This part carries both bearings and the stator of a small fan motor, and 100,000 are needed a year. Measured from its rear end, the fan's plastic base holds it over the first 4 mm; two ball bearings, 9 mm outside and 4 mm wide, lie at 0 to 4 and 17.5 to 21.5 mm, with inner rings of 5.6 mm that must turn freely; and a stator core with an 11.5 mm bore sits from 12 to 20 mm, between insulators with 13.7 mm bores. A spring loads the bearings toward each other with 5 N, a finger on the hub can add 30 N to the front one, the motor's reaction is at most 0.03 Nm, and the bearings must slip in by hand and run true to each other and to the core.

Running true decides the process: the tube is turned from free-cutting C360 brass in one chucking, with the rear seat back-bored through the tube.

Each seat is 9.01 mm, a slip fit for the 9 mm bearing. The 8 mm bore between them forms two shoulders that hold the outer rings apart against the spring and clears the 5.6 mm inner rings. Undercuts of 9.3 mm let the bearings sit flat on the shoulders.

The foot is 13.5 mm across, just inside the insulator's bore, and its knurl grips the plastic. It ends at 12 mm in a shoulder for the core. The core is pressed only on a land of 11.53 mm, 3 mm long; after that the tube drops to 11.4 mm. The land ends 2.5 mm before the front seat, so the press doesn't squeeze the bearing.

CAD program (FreeCAD, mm):

```python
"""Bearing tube."""

import FreeCAD as App
import Part
from FreeCAD import Vector

BEARING_W = 4
TUBE_Z, TUBE_L, TUBE_D, TUBE_NECK_D = 3, 21.5, 13.5, 11.4
TUBE_BORE, BEARING_SEAT_D, TUBE_CHAMFER = 8, 9.01, 0.2  # the seats are 9 H7, a slip fit
UNDERCUT_D, UNDERCUT_W = 9.3, 0.8  # clears the bearing's edge at each shoulder
LAND_D, LAND_L, LAND_LEAD = 11.53, 3, 0.5  # the stack is pressed on here, clear of the bearing seats
STACK_Z = 15
FOOT_L = STACK_Z - TUBE_Z

# the foot's knurl, only on the 4 mm in the plastic, is not drawn
profile = Part.makePolygon([
    Vector(TUBE_BORE / 2, 0, 0),
    Vector(TUBE_D / 2, 0, 0),
    Vector(TUBE_D / 2, 0, FOOT_L),
    Vector(LAND_D / 2, 0, FOOT_L),
    Vector(LAND_D / 2, 0, FOOT_L + LAND_L),
    Vector(TUBE_NECK_D / 2, 0, FOOT_L + LAND_L + LAND_LEAD),
    Vector(TUBE_NECK_D / 2, 0, TUBE_L),
    Vector(TUBE_BORE / 2, 0, TUBE_L),
    Vector(TUBE_BORE / 2, 0, 0),
])
tube = Part.Face(profile).revolve(Vector(0, 0, 0), Vector(0, 0, 1), 360)

for z in (0, TUBE_L - BEARING_W):
    tube = tube.cut(Part.makeCylinder(BEARING_SEAT_D / 2, BEARING_W, Vector(0, 0, z)))
for z in (BEARING_W - UNDERCUT_W, TUBE_L - BEARING_W):
    tube = tube.cut(Part.makeCylinder(UNDERCUT_D / 2, UNDERCUT_W, Vector(0, 0, z)))

top_edges = [e for e in tube.Edges if abs(e.CenterOfMass.z - TUBE_L) < 1e-4]
seat_edges = [
    e for e in tube.Edges
    if abs(e.CenterOfMass.z) < 1e-4 and abs(e.Curve.Radius - BEARING_SEAT_D / 2) < 1e-4
]
tube = tube.makeChamfer(TUBE_CHAMFER, top_edges + seat_edges)

result = tube
Part.show(result)
```
